A machine's top-hinged door is a 3 mm clear plastic pane that would flap without a frame. This is the upright at each hinge. Positions run along it from its middle, with the hinge end negative.

- Two crossbars, 20 mm square, butt against its side with their middles at ±257. Each has an M5 thread in its end, on its centre line.
- A torque hinge's leaf lies on the pane's other side, with M5 threads at -233 and -193. Its screws pass square through pane and upright.
- The pane is also fixed along its length with M5 at places still open.
- The hinge gives 6 N m; the door is swung many times a shift.
- It should end flush with the crossbars' outer sides.
- 120 a year.

Open fixing places along the length point to a slotted profile, so I saw 20 x 20 mm section with 5 mm slots in 6063-T6 to 534 mm. That is 514 mm between the crossbars' middles plus one bar width, which makes the corners flush. It is anodised after drilling.

Two 5.5 mm holes at ±257 go right through sideways, and a long M5 screw draws each crossbar against the face. Two more at -233 and -193 go through at right angles to those, so the hinge clamps upright and pane together and its torque never hangs on the plastic alone.

The slotted section has a modulus of about 760 mm³. The hinge's 6 N m then gives 6,000 / 760 = 8 MPa, low enough for any number of openings. A heavier profile would only load the hinges.

The part in FreeCAD (millimetres):

```python
"""Door stile."""

import FreeCAD as App
import Part
from FreeCAD import Vector

WAYS = {"+X": Vector(1, 0, 0), "-Y": Vector(0, -1, 0)}
CORE = {3: 2.5, 4: 3.3, 5: 4.2, 6: 5, 8: 6.8}
CLEARANCE = {3: 3.4, 4: 4.5, 5: 5.5, 6: 6.6}


def clear(size, way, spots, depth):
    # way: the face they open to
    return [Part.makeCylinder(CLEARANCE[size] / 2, depth, Vector(*spot), -WAYS[way]) for spot in spots]


def both_sides(half):
    """An outline from its right half."""
    return [*half, *[(-u, v) for u, v in reversed(half)]]


def slot_outline(size, width, lip_t, deep, room, side):
    half, lip = size / 2, size / 2 - lip_t
    floor, knee = half - deep, lip - side
    return both_sides([(width / 2, half), (width / 2, lip), (room / 2, lip), (room / 2, knee), (room / 2 - knee + floor, floor)])[::-1]


LEAF_SCREWS = (95, 135)
BAR, BAR_R, BAR_SLOT = 20, 1.5, (5.2, 1.8, 6.3, 11, 1.6)  # the door's frame: 20 x 20 profile with 5 mm slots, its stiles in line with the hinges
BARS_Y = (71, 585)
STILE_L, STILE_Y = BARS_Y[1] - BARS_Y[0] + BAR, sum(BARS_Y) / 2
STILE_HOLES = {
    "bars": clear(5, "+X", [(BAR / 2, 0, y - STILE_Y) for y in BARS_Y], BAR),
    "hinge": clear(5, "-Y", [(0, -BAR / 2, y - STILE_Y) for y in LEAF_SCREWS], BAR),
}


def make_bar(length):
    base = Vector(0, 0, -length / 2)
    bar = Part.makeBox(BAR, BAR, length, base + Vector(-BAR / 2, -BAR / 2, 0))
    bar = bar.makeFillet(BAR_R, [e for e in bar.Edges if e.BoundBox.ZLength > length / 2])

    points = [Vector(u, v, -length / 2) for u, v in slot_outline(BAR, *BAR_SLOT)]
    slot = Part.Face(Part.makePolygon(points + points[:1])).extrude(Vector(0, 0, length))
    for angle in (0, 90, 180, 270):
        bar = bar.cut(slot.rotated(Vector(0, 0, 0), Vector(0, 0, 1), angle))
    return bar.cut(Part.makeCylinder(CORE[5] / 2, length, base))


stile = make_bar(STILE_L)
for holes in STILE_HOLES.values():
    for hole in holes:
        stile = stile.cut(hole)

result = stile.removeSplitter()
Part.show(result)
```
